- Joins eight magnets to a motor shaft and carries their flux.
- Datum: shaft axis and the hub's front end.
- Shaft: seat 15.04 in diameter, 28.6 long, with a 17 mm collar at its front end.
- Magnets: 25.3 long, 9.6 wide, 3.4 high, flat underneath, evenly spaced; crowns on a 33.6 circle; glued, then banded with glass tape.
- Each magnet must be placed within 0.1 mm sideways and lengthwise, because errors show up as cogging.
- The magnets' middle lies 13.8 mm from the front end.
- Torque 3 Nm peak. At 11,000 r/min each magnet pulls outward with 110 N.
- The finished rotor is balanced by removing metal.
- 3,000 a year.

The flux has to pass from magnet to magnet through this piece, so it must be magnetic steel. The press fit picks the grade: with 0.04 mm of interference on 15 mm the joint presses with about 190 MPa and the bore sees some 370 MPa of hoop stress. 42CrMo4 carries that when tempered; mild steel would yield. At the loosest fit, 0.022 mm, the grip is still many times the 3 Nm peak.

The hub is turned to 29.6 mm and indexed eight times for milled pockets. Their floors lie 13.4 mm from the axis, which puts the crowns on the 33.6 circle and leaves 5.9 mm of steel beneath. Each pocket is 9.7 x 25.4 mm, so ribs at the sides and 3.2 mm wide stops at the ends place the magnet within 0.1 mm. The stops leave the corners open for the cutter. The end faces stay free for drilling to balance the rotor.

The part in build123d (millimetres):

```python
"""Rotor hub. Eight flat pockets place the magnets: a rib on each side and a stop at each end. The end faces are drilled to balance."""

from build123d import *

LEAD_IN = 0.5
SHEETS = 72
SHEET_T = 0.35
STACK_L = SHEETS * SHEET_T
POLES = 8
MAGNET_L = 25.3
MAGNET_W = 9.6
HUB_D, HUB_FLATS, HUB_BORE, HUB_END = 29.6, 26.8, 15, 1.2
MAGNET_PLAY, STOP_W = 0.1, 3.2
HUB_L = STACK_L + 2 * HUB_END


def half_section(points, rounds=()):
    """The half section of a round piece, from (radius, z) points; rounds: (point's index, fillet radius)."""
    with BuildSketch(Plane.XZ) as section:
        Polygon(*points, align=None)
        for index, radius in rounds:
            fillet(section.vertices().sort_by_distance((*points[index], 0))[0], radius)
    return section.sketch


def ring_section(bore, outside, length, edge=0.2):
    """The half section of a ring with broken edges."""
    a, b = bore / 2, outside / 2
    return half_section([(a + edge, 0), (b - edge, 0), (b, edge), (b, length - edge), (b - edge, length), (a + edge, length), (a, length - edge), (a, edge)])


with BuildPart() as pocket:
    with BuildSketch(Plane((HUB_FLATS / 2, 0, HUB_L / 2), x_dir=(0, 0, 1), z_dir=(1, 0, 0))):
        Rectangle(HUB_L + 2, MAGNET_W + MAGNET_PLAY)
        with GridLocations(MAGNET_L + MAGNET_PLAY + HUB_L, 0, 2, 1):
            Rectangle(HUB_L, STOP_W, mode=Mode.SUBTRACT)
    extrude(amount=HUB_D - HUB_FLATS)
with BuildPart() as hub:
    revolve(ring_section(HUB_BORE, HUB_D, HUB_L, LEAD_IN))
    with PolarLocations(0, POLES):
        add(pocket.part, mode=Mode.SUBTRACT)

result = hub.part
```
